- A robot's shaft, 24.98 mm in diameter, carries a grooved plastic roller for a heating pipe and, outside it, a road wheel. This part sets the distance between them.
- Datum: the middle of the pipe, measured outward along the shaft.
- The pipe is 51 mm in diameter and may lie 5 mm further out than nominal. The tyre must never touch it.
- The roller's outer face is at 27 mm. Its 25 mm bore has a 1 mm chamfer there, and a keyway 8 mm wide that reaches 15.8 mm from the shaft's middle.
- The wheel's hub is 44 mm in diameter and 35 mm long. The tyre is 45 mm wide on the same middle, so it overhangs the hub by 5 mm at each side.
- Every millimetre outward adds to the shaft's bending.
- Side thrust from turning: up to 500 N. It turns with the shaft and carries no torque.
- Wet surroundings; 40 needed a year.

Length is the one size that matters. With a length L, the tyre's inner face lies at 27 + L − 5 mm and the pipe's edge at 25.5 mm, or 30.5 mm when the pipe strays. L must exceed 8.5 mm. I take 12 mm, which leaves 8.5 mm nominally and 3.5 mm at worst, without pushing the wheel out further than needed.

The outside is 36 mm, so the whole ring bears on the 44 mm hub. With a 25.2 mm bore and the chamfers off, the face area is 463 mm². The roller's chamfer and keyway leave about 370 mm² of it in contact, and 500 N presses on the plastic roller with only 1.35 MPa. The bore slides over the shaft by hand.

It is a plain ring turned from 6061 bar, with 0.5 mm chamfers on the outer edges. The alloy stands the wet uncoated.

The model, in build123d:

```python
"""Wheel spacer, along the shaft from z = 0, its face on the roller, 27 mm out from the pipe's middle."""

from build123d import *

SPACER_D, WHEEL_SPACER_L = 36, 12  # keeps the tyre 8.5 off the pipe


def half_section(*points):
    """(radius, z) corners of a round piece, to revolve about Z."""
    with BuildSketch(Plane.XZ) as sketch:
        Polygon(*points, align=None)
    return sketch.sketch


def stepped(*steps, bore=0):
    """The half section of a round piece from its (diameter, from z, to z) steps."""
    outside = [point for d, start, end in steps for point in ((d / 2, start), (d / 2, end))]
    return half_section((bore / 2, steps[0][1]), *outside, (bore / 2, steps[-1][2]))


EDGE = 0.5
SPACER_BORE = 25.2
d = SPACER_D
bore = SPACER_BORE
length = WHEEL_SPACER_L

with BuildPart() as part:
    revolve(stepped((d, 0, length), bore=bore), Axis.Z)
    chamfer(part.edges().filter_by(GeomType.CIRCLE).group_by(SortBy.RADIUS)[-1], EDGE)

result = part.part
```
